When a motorcycle shock lands hard, a rubbery bump stop on the rod strikes this cap, which closes the lower end of the damper tube and passes the blow into it. The tube is 54 mm outside; its bore tapers from 48.2 mm at the end to 47 mm at 1.8 mm depth, and a snap ring groove that must stay clear begins at 8 mm. A 16 mm rod slides through the middle without touching. The bump stop's face is 33 mm across and pushes with up to 7 kN towards the tube. A workshop has to get the cap off to reach the seals; the spring around it has a 74 mm bore. Plan for 400 a year.

The blow pushes the cap onto the tube, so it needs only a light hold in the other direction. A spigot of 47.08 mm pressed into the 47 mm bore is enough. It is 7 mm long and stops 1 mm short of the snap ring groove.

The flange matches the tube at 54 mm and is 6 mm thick. Treated as a plate resting on the tube's end at 25 mm radius, with 7 kN at about 13 mm, the section across its diameter sees 7,000 / π × 12 / 186 = 144 MPa on average, and more at the hole's edge. Aluminium 6061-T6 yields at about 276, so I turn it from that bar.

The rod hole is 17 mm, so the cap never guides the rod. Two round-ended pockets, 7.6 mm wide at the rim and 2 mm deep, are cut into the flange where it meets the tube. A screwdriver goes in there to lever the cap off.

CAD program (OpenSCAD, mm):

```openscad
// End cap. Z = 0 is the flange's outer face; the tube's end rests on the flange at z = 6, and z runs on into the tube.

$fn = 96;

MOUTH = 47;
PRESS = 0.04;
BODY_THREAD = [54, 1.5];
CAP_H = 6;
CAP_SPIGOT = 7;
// two notches to lever the end cap off
PRY_D = 8;
PRY_R = 28;
PRY_H = 2;
ROD_D = 16;

FLANGE_CHAMFER = 1;
EDGE_CHAMFER = 0.5;
eps = 0.01;

module cap() {
    flange_r = BODY_THREAD[0] / 2;
    spigot_r = (MOUTH + 2 * PRESS) / 2;
    recess_r = (MOUTH - 7) / 2;
    bore_r = (ROD_D + 1) / 2;
    top = CAP_H + CAP_SPIGOT;

    rotate_extrude()
        polygon([
            [bore_r + EDGE_CHAMFER, 0],
            [flange_r - FLANGE_CHAMFER, 0],
            [flange_r, FLANGE_CHAMFER],
            [flange_r, CAP_H],
            [spigot_r, CAP_H],
            [spigot_r, top - EDGE_CHAMFER],
            [spigot_r - EDGE_CHAMFER, top],
            [recess_r, top],
            [recess_r, CAP_H],
            [bore_r, CAP_H],
            [bore_r, EDGE_CHAMFER]
        ]);
}

module notches() {
    for (a = [0, 180])
        rotate([0, 0, a])
            translate([PRY_R, 0, CAP_H - PRY_H])
                cylinder(d = PRY_D, h = PRY_H + eps);
}

difference() {
    cap();
    notches();
}
```
